Where the lead leaves a servo's metal case, mud must stay out and a 20 N tug must not reach the solder joints. The lead is three cores of 1.2 mm lying side by side. It passes through a slot 5.2 mm wide and 2.8 high in an end wall 2.1 mm thick; the slot is open below until a second case piece closes it. A cooling groove 1.4 mm high runs across the wall's outer face at the height of the slot, and leaves about 1.3 mm of wall at the slot's sides. Measured from the slot's centre, there is room inside the wall for about 4 mm to either side and 2.2 mm below, and 1.5 mm of depth. Outside, the cores are bent sharply when the servo is fitted. Oil and grease are about. 6,000 a year.

NBR stands grease and is soft enough to seal by squeeze. The neck is moulded 5.6 x 3.2 mm for the 5.2 x 2.8 slot, so closing the case squeezes it by 0.2 mm a side, onto the slot and onto the lead.

An inner flange of 7.6 x 4.2 x 1.3 mm takes the tug. It overlaps the slot by about 17 mm², so 20 N presses with 1.2 MPa. But rubber gives: leaving out the neck's grip, 20 N shears about 14 mm² of the flange round the lead with 1.4 MPa. At a shear modulus of about 1.2 MPa, across 0.8 mm of rubber, that lets the lead out by 0.9 mm. Taut cores would pass the tug on to the solder joints, so each core must have at least 1 mm of slack between grommet and joint. The lead is bonded into the passage, which is a plain 3.6 x 1.2 mm slot. The squeeze can't close the four grooves that the round cores leave in it, about 0.15 mm² each, so the adhesive must fill them, or water follows the lead into the case.

Outside, a 7 x 4.6 x 1.2 mm flange covers the edge of the slot, except where the cooling groove runs behind it; there the neck seals alone, on about 1.3 mm of wall. A nose 4.2 mm long tapers from 5.9 x 3.4 to 5.2 x 2.8, so the cores bend gradually. It keeps 0.8 mm of rubber round the lead at its tip, enough to fill in compression moulding. The mould parts along the middle, with a side core for the passage.

The model, in build123d:

```python
"""Grommet. Along x, with the case's end face at x = 0."""

from build123d import *

LENGTH = 40.8
SEAM_Z = 4.4
CHAMBER_X = -18.3
LEAD_Z = 5.8
WIRE_D = 1.2
FLANGE_SIZE, FLANGE_T, FLANGE_R = (7, 4.6), 1.2, 0.8
NOSE_ROOT, NOSE_LENGTH, NOSE_R = (5.9, 3.4), 4.2, 0.5
NOSE_TIP = (5.2, 2.8)  # stout enough round the lead for the rubber to fill the mould
NECK_SIZE, INNER_FLANGE_SIZE, INNER_FLANGE_T = (5.2, 2 * (LEAD_Z - SEAM_Z)), (7.6, 4.2), 1.3
NECK_SQUEEZE = 0.2  # a side: it seals the slot and grips the lead

across = lambda x: Plane.YZ.offset(x)
wall = CHAMBER_X + LENGTH / 2
with BuildPart() as grommet:
    with BuildSketch(across(0)):
        RectangleRounded(*FLANGE_SIZE, FLANGE_R)
    extrude(amount=-FLANGE_T)
    fillet(grommet.edges().group_by(Axis.X)[0], NOSE_R)
    with BuildSketch(across(-FLANGE_T)):
        RectangleRounded(*NOSE_ROOT, NOSE_R)
    with BuildSketch(across(-FLANGE_T - NOSE_LENGTH)):
        RectangleRounded(*NOSE_TIP, NOSE_R)
    loft()
    with BuildSketch(across(0)):
        Rectangle(*(size + 2 * NECK_SQUEEZE for size in NECK_SIZE))
    extrude(amount=wall)
    with BuildSketch(across(wall)):
        RectangleRounded(*INNER_FLANGE_SIZE, NOSE_R)
    extrude(amount=INNER_FLANGE_T)
    with BuildSketch(across(0)):
        SlotCenterToCenter(2 * WIRE_D, WIRE_D)
    extrude(amount=LENGTH, both=True, mode=Mode.SUBTRACT)

result = grommet.part
```
